When a steam iron is carried on its base, a swinging arch holds the iron's nose down. A bent 4 mm stainless rod is its core; this part gives the rod its grip and the faces that hold the iron. From the pivot axis, the rod turns outward at a corner 57 mm to each side, runs by way of 42 mm out and 41 mm to the side, and closes in a round tip about 83 mm out. Between the corners it lies along the axis; 2.6 mm from the middle, each end is cranked 14 mm down to carry the latch.

The iron has two flat lands, 52 mm out and 22.5 mm to each side, which converge toward the tip at 36.5 degrees to the centreline. They begin 3 mm above the rod's plane and lean 11 degrees off square to it, so their pull, 115 N in total, points outward and 11 degrees up from that plane, which holds the arch shut. A hand pushes the tip with up to 20 N. Swung down, the arch must lie between a deck 3.8 mm below the axis and a hot sole 9.2 mm above it. Holding the iron, it stands 45.5 degrees up. The deck is open under each pivot corner, from 13.5 mm out to 5.7 mm behind the axis and from 49.5 to 59 mm to the side. 300,000 are needed yearly.

The rod takes the tension, so the plastic only has to pass the lands' load into it and feel solid in the hand. I overmould the rod in glass-filled polyamide, which stays stiff beside a hot sole and can't slip on the bends.

The section is 8 x 9 mm with 2.2 mm corners, set 1 mm above the rod's centre. It reaches 3.5 mm below the axis and 5.5 mm above it, which leaves at least 3.7 mm to the sole, and 0.3 mm to the deck's level at the pivot; the tip rests on the deck. As the arch swings up, the section's rear corner dips 4.4 mm below the axis, 0.6 mm past the deck's top, into the deck's openings.

Two side guides, 2.4 mm thick, fill the corners inside the arch. Their inner edges follow the lands at 36.5 degrees with about 0.5 mm of play, so the arch closes freely and bears on both lands under load. Each edge takes 57.5/sin 36.5° = 97 N. The rod's straight pivot lengths stay bare and lie in the mould's parting; its cranked ends stand in a pocket of the lower half.

CAD program (CadQuery, mm):

```python
"""Lock arch."""

import math
import cadquery as cq

PLAY = 0.3
ROD = 4
CRANK_Y, WING_Z = 2.6, (3, 5.4)
LAND = (52, 22.5)
LAND_SLANT = 36.5
ARCH_HALF = [(0, CRANK_Y, 0), (0, 57, 4.5), (-42, 41, 90)]
ROD_PATH = [*ARCH_HALF, (-94.5, 0, 19), *[(x, -y, r) for x, y, r in ARCH_HALF[::-1]]]


def slope(degrees):
    return math.tan(math.radians(degrees))


def bend(before, corner, after):
    """Start, middle and end of the arc that rounds a corner (x, y, radius)."""
    at, r = cq.Vector(*corner[:2]), corner[2]
    a, b = ((cq.Vector(*p[:2]) - at).normalized() for p in (before, after))
    half = a.getAngle(b) / 2
    points = (
        at + a * (r / math.tan(half)),
        at + (a + b).normalized() * (r / math.sin(half) - r),
        at + b * (r / math.tan(half)),
    )
    return [(p.x, p.y) for p in points]


bends = [bend(*corners) for corners in zip(ROD_PATH, ROD_PATH[1:], ROD_PATH[2:])]
start, middle, end = bends[0]
loop = cq.Workplane("XY").moveTo(*start).threePointArc(middle, end)
for first, middle, end in bends[1:]:
    loop = loop.lineTo(*first).threePointArc(middle, end)
loop = loop.wire()

arch = (
    cq.Workplane("ZX", origin=(0, start[1], 1))
    .placeSketch(cq.Sketch().rect(9, 8).vertices().fillet(2.2))
    .sweep(loop)
)
arch = arch.cut(
    cq.Workplane("XZ").polyline([(8, 1.5), (-17, 5.8), (8, 9)]).close().extrude(100, both=True)
)

# Side guides: their edges stand over the lands on the iron's nose, and bear on them when it is carried
edge = [(-u, LAND[1] + 2 * PLAY - (u - LAND[0]) * slope(LAND_SLANT)) for u in (75, 42)]
half = [(-79, 0), *edge, (-37, 40.5), (-44, 38), (-58, 28.5), (-76, 14.3), (-82, 5)]
guides = (
    cq.Workplane("XY", origin=(0, 0, WING_Z[0]))
    .polyline([*half, *((x, -y) for x, y in half[:0:-1])])
    .close()
    .extrude(WING_Z[1] - WING_Z[0])
)
arch = arch.union(guides)

rod = cq.Workplane("ZX", origin=(0, start[1], 0)).circle(ROD / 2).sweep(loop)
arch = arch.cut(rod)

result = arch
```
